A robot joint's controller reads the motor's angle from a magnetic ring on the shaft. The ring needs a mount that lets an assembler set its air gap on a feeler gauge.

Distances run from the reader's face, down toward the motor:

- Ring: brittle ferrite, 16 mm inside, 29 mm outside, 1.5 mm thick, bonded. Its face belongs 0.4 mm from the reader and must be the nearest turning surface.
- Setting range: 0.4 mm either way, then locked.
- Shaft: M18 × 0.5 thread, ending 2.4 mm down. The thread must stay unmarked.
- The next nut on that thread can come up to 5.6 mm down.
- A fixed tower leaves a radius of 17.8 mm free.
- Ring and shaft must be concentric at 3,030 rpm.
- Access is from the side only.

Each arm takes six, so 6,000 a year.

The shaft's own thread can set the gap: at 0.5 mm pitch, a tenth of a turn moves the ring 0.05 mm. So the mount is a threaded ring, turned from 6061-T6, which is non-magnetic. Thread and ring seat are cut in one chucking to keep them concentric.

The magnet lies in a recess 29.06 mm across and 1 mm deep, which leaves a 0.03 mm glue line. The rim protects the ferrite's edge but stays 0.5 mm below its face, so the ring is always nearest to the reader.

Below the recess are 3.2 mm of thread, of which 2.7 mm engage at the nominal setting. The foot ends 5.1 mm down, or 5.5 mm at the end of its travel, just clear of the nut below. The outside is 32 mm, inside the tower's radius.

From the side, three 1.6 mm holes take a tommy bar and a radial M2 hole takes a brass-tipped lock screw.

The model, in build123d:

```python
"""Motor encoder hub. It stands clear of the next nut on the shaft, and sets its ring's air gap on the same thread.

z points up, from the motor toward the reader, whose face lies at z = 80.1.
"""

import math
from build123d import *

EDGE = 0.3
BOND = 0.03  # glue line
PLATE_TOP = 67
TAIL_R = 9
NUT_R = 16
NUT_T = 3.2
LOCK_M = 2
TOMMY_D = 1.6
TOMMY_DEPTH = 3
TOMMY_ANGLES = (90, 180, 270)
READER_H = 0.9
READER_GAP = 0.4
MAGNET_R = 14.5
MAGNET_T = 1.5
ENCODER_PILLAR = 14
ENCODER_BOARD_Z = PLATE_TOP + ENCODER_PILLAR
MOTOR_RING_Z = ENCODER_BOARD_Z - READER_H - READER_GAP - MAGNET_T  # the ring's underside; the reader hangs under its board
HUB_Z, HUB_TOP = MOTOR_RING_Z - NUT_T, MOTOR_RING_Z + 1


def polar(r, angle, z=0):
    return Vector(r * math.cos(math.radians(angle)), r * math.sin(math.radians(angle)), z)


def radial(r, angle, z):
    """A place on a round wall, its z pointing outward."""
    return Plane(polar(r, angle, z), x_dir=(0, 0, 1), z_dir=polar(1, angle)).location


def chamfered(corners):
    """An outline from corners (r, z) or (r, z, chamfer)."""
    points = []
    for k, corner in enumerate(corners):
        if len(corner) == 2:
            points.append(corner)
            continue
        for other in (corners[k - 1], corners[(k + 1) % len(corners)]):
            share = corner[2] / math.dist(corner[:2], other[:2])
            points.append(tuple(corner[i] + (other[i] - corner[i]) * share for i in (0, 1)))
    return points


def section(corners):
    """The half section of a round piece, to be revolved about z."""
    with BuildSketch(Plane.XZ) as sketch:
        with BuildLine():
            Polyline(*chamfered(corners), close=True)
        make_face()
    return sketch.sketch


def drill(places, d, depth):
    """Holes that run from each place down its z."""
    with Locations(*places):
        Cylinder(d / 2, depth, align=(Align.CENTER, Align.CENTER, Align.MAX), mode=Mode.SUBTRACT)


def nut_hole(foot, angle=0):
    """A radial hole in a nut on the shaft's tail: the lock screw's, or one for a tommy bar."""
    return radial(NUT_R, angle, foot + NUT_T / 2)


def motor_hub_outline():
    seat_r = MAGNET_R + BOND
    return [(TAIL_R, HUB_Z, EDGE), (NUT_R, HUB_Z, EDGE), (NUT_R, HUB_TOP, EDGE), (seat_r, HUB_TOP, EDGE), (seat_r, MOTOR_RING_Z), (TAIL_R, MOTOR_RING_Z)]


outline = motor_hub_outline()
foot = HUB_Z

with BuildPart() as part:
    revolve(section(outline), Axis.Z)
    drill([nut_hole(foot)], LOCK_M, NUT_R)
    drill([nut_hole(foot, angle) for angle in TOMMY_ANGLES], TOMMY_D, TOMMY_DEPTH)

result = part.part
```
